A floor robot looks sideways through its bumper with an infrared lamp and receivers. This part closes the opening in front of them.

- Bumper wall: ABS, 2.5 mm thick, inner radius 152.5 mm at the opening's mid-height, leaning inward by 1° as it rises.
- Opening: a slot with round ends, 43 mm long across the chord and 9.5 mm high. Its walls run 21° off the window's own axis, because the bumper's mould draws it sideways.
- Fitted from inside. The black sensor housing begins 1.9 mm behind the wall's inner face.
- Must pass infrared, look like coloured trim and stay in place when the bumper hits furniture.
- Each robot has two, on opposite flanks, from one design: 100,000 a year.

Infrared has to pass while the part takes knocks, so I choose tinted polycarbonate, moulded in a polished tool.

The pane follows the bumper's curve and lean, and fills the inner 1.5 mm of the 2.5 mm wall. It sits 1 mm below the outer face, where furniture does not rub it. It is 41.2 × 9.3 mm. The 1.8 mm missing in length lets a straight-sided pane enter an opening whose ends slant by 21°.

Behind the wall a flange, 46 × 14.1 mm, laps the opening by 2.3 mm above and below. It stops the window from being pushed out and offers a face for an ultrasonic weld. It is 1.6 mm deep, inside the 1.9 mm available. An ultrasonic weld needs a ridge to melt: a plain face would melt unevenly, and a knock could push the window inward. So the flange's front has two, one above and one below the pane: each 30 mm long, 0.5 mm high and 0.6 mm wide at its foot, in the middle of the 2.3 mm lap. A ridge's section is 0.5 × 0.6 / 2 = 0.15 mm². Spread over only half the lap, it leaves a film of 0.13 mm. The welded window sits that much further in: the pane then lies 1.13 mm below the outer face instead of 1 mm, and the flange takes 1.73 of the 1.9 mm.

A hollow in the back thins the optical part to 1.7 mm, close to the flange's thickness, so the moulding cools evenly. The shape is symmetrical end to end and serves either flank.

The model, in FreeCAD:

```python
"""Side window, drawn facing +y: the origin is on the bumper's axis at floor level, and z is up."""

import FreeCAD as App
import Part
from FreeCAD import Vector

WALL = 2.5
RIM_Z = 21.5
BUMPER_R = 155.5
BUMPER_Z = RIM_Z + 0.4
WINDOW_Z, WINDOW_H = 51, 9.5
WINDOWS = {0: 71, 69: 43, -69: 43}  # angle from the front: length
LAP = 2.3  # of the flange, above and below the opening
RIDGE_L, RIDGE_W, RIDGE_H = 30, 0.6, 0.5  # drawn as moulded, before the weld melts them


def oblong(length, width, y0, y1):
    """A bar along y with round ends, centred on the window."""
    r = width / 2
    x = length / 2 - r
    low, high = WINDOW_Z - r, WINDOW_Z + r
    edges = [
        Part.LineSegment(Vector(-x, y0, low), Vector(x, y0, low)).toShape(),
        Part.Arc(Vector(x, y0, low), Vector(x + r, y0, WINDOW_Z), Vector(x, y0, high)).toShape(),
        Part.LineSegment(Vector(x, y0, high), Vector(-x, y0, high)).toShape(),
        Part.Arc(Vector(-x, y0, high), Vector(-x - r, y0, WINDOW_Z), Vector(-x, y0, low)).toShape(),
    ]
    return Part.Face(Part.Wire(edges)).extrude(Vector(0, y1 - y0, 0))


def spin(*corners):
    """Revolves a section (radius, height) about z."""
    points = [Vector(r, 0, z) for r, z in corners]
    face = Part.Face(Part.makePolygon(points + points[:1]))
    return face.revolve(Vector(0, 0, 0), Vector(0, 0, 1), 360)


BUMPER_IN = [(BUMPER_R - WALL, BUMPER_Z), (152, 75.7)]


def bumper_band(inner, outer):
    """A band that follows the bumper's wall, between two depths from its inner face."""
    (r0, z0), (r1, z1) = BUMPER_IN
    return spin((r0 + inner, z0), (r0 + outer, z0), (r1 + outer, z1), (r1 + inner, z1))


def weld_ridge(z):
    """A ridge on the flange's front, at height z, that melts into the weld."""
    (r0, z0), (r1, z1) = BUMPER_IN
    face, sunk = r0 + (r1 - r0) * (z - z0) / (z1 - z0), 0.1  # its root lies inside the flange
    half = RIDGE_W / 2 * (1 + sunk / RIDGE_H)
    ridge = spin((face - sunk, z - half), (face + RIDGE_H, z), (face - sunk, z + half))
    return ridge.common(Part.makeBox(RIDGE_L, 18, 2, Vector(-RIDGE_L / 2, BUMPER_R - 15, z - 1)))


length = WINDOWS[69] - 1.6


def layer(grow, inner, outer):
    """The window's outline, grown, between two depths from the bumper's inner face."""
    bar = oblong(length + grow, WINDOW_H + grow, BUMPER_R - 15, BUMPER_R + 3)
    return bar.common(bumper_band(inner, outer))


flange = layer(2 * LAP, -1.6, 0)
pane = layer(-0.2, -1, 1.5)
hollow = layer(-3.4, -3, -0.2)
window = flange.fuse(pane).cut(hollow)
for way in (1, -1):  # above and below the pane, in the middle of the lap
    window = window.fuse(weld_ridge(WINDOW_Z + way * (WINDOW_H + LAP) / 2))

result = window.removeSplitter()
Part.show(result)
```
